A benchtop plasma cleaner feeds 750 V at 50 kHz into its vacuum chamber through a stud in the earthed rear wall. This part insulates the stud on the air side and passes its clamping force to the wall.

Sizes count from the wall's outer face, on the stud's axis:
- Stud: 6 mm, through a 12 mm hole in the wall.
- An insulating sleeve round the stud, 11.7 mm outside and 6.3 mm inside, projects 3 mm. It must stay free of the clamping force.
- A live washer, 18 mm across with a 6.4 mm bore, presses on the part with 600 N.
- Stud length left for the part: at most 10 mm.
- Room: an earthed frame round the stud, 60 x 30 mm inside.
- Every air path from live to earthed metal: over 3 mm, even with the stud off centre.
- Temperature: up to 100 °C.
- Quantity: 150 a year.

The part has to insulate 750 V and carry 600 N without creeping, which suits alumina. It is turned from a pressed blank before firing. Both ends are then ground flat, so the clamp presses on it and doesn't bend it.

The collar laps over the sleeve. If the two only met end to end at the wall, a straight gap of (12 - 6)/2 = 3 mm would lead from stud to wall, and less with the stud off centre. A counterbore of 12.3 mm, 3.6 mm deep, makes that path turn a corner: about 2.8 + 3 = 5.8 mm.

The counterbore clears the sleeve by 0.3 mm all round and 0.6 mm at its end, so the force goes into the wall alone. There the stress is 600 N / 177 mm² = 3.4 MPa.

The 20 mm outside diameter supports the whole washer and stays 5 mm from the frame. The 8 mm height holds the live washer that far from the wall.

CAD program (build123d, mm):

```python
"""Feed collar."""

from build123d import *

UP = (0, 0, 1)
BACK = (0, 1, 0)
RIGHT = (1, 0, 0)
CUT = Mode.SUBTRACT
FEED_HOLE = 12
BUSH_D = 20
BUSH_T = 8
BUSH_LAP = 3
BUSH_PLAY = 0.3
BUSH_EDGE = 0.3
STUD_D = 6


def facing(point, way=UP, across=None):
    return Plane(origin=point, z_dir=way, x_dir=across or (BACK if way[0] else RIGHT))


def at(point, way=UP, across=None):
    """The place of a piece whose own z axis points along way."""
    return Location(facing(point, way, across))


def rods(d, starts, way, length, mode=Mode.ADD):
    with Locations(*[at(p, way) for p in starts]):
        Cylinder(d / 2, length, align=(Align.CENTER, Align.CENTER, Align.MIN), mode=mode)


def drill(d, starts, way, depth):
    rods(d, starts, way, depth, CUT)


with BuildPart() as collar:  # laps over the sleeve, so that no straight gap leads from the stud to the wall
    rods(BUSH_D, [(0, 0, 0)], UP, BUSH_T)
    chamfer(collar.edges().filter_by(GeomType.CIRCLE), BUSH_EDGE)
    Hole((STUD_D + BUSH_PLAY) / 2)
    drill(FEED_HOLE + BUSH_PLAY, [(0, 0, 0)], UP, BUSH_LAP + 2 * BUSH_PLAY)

result = collar.part
```
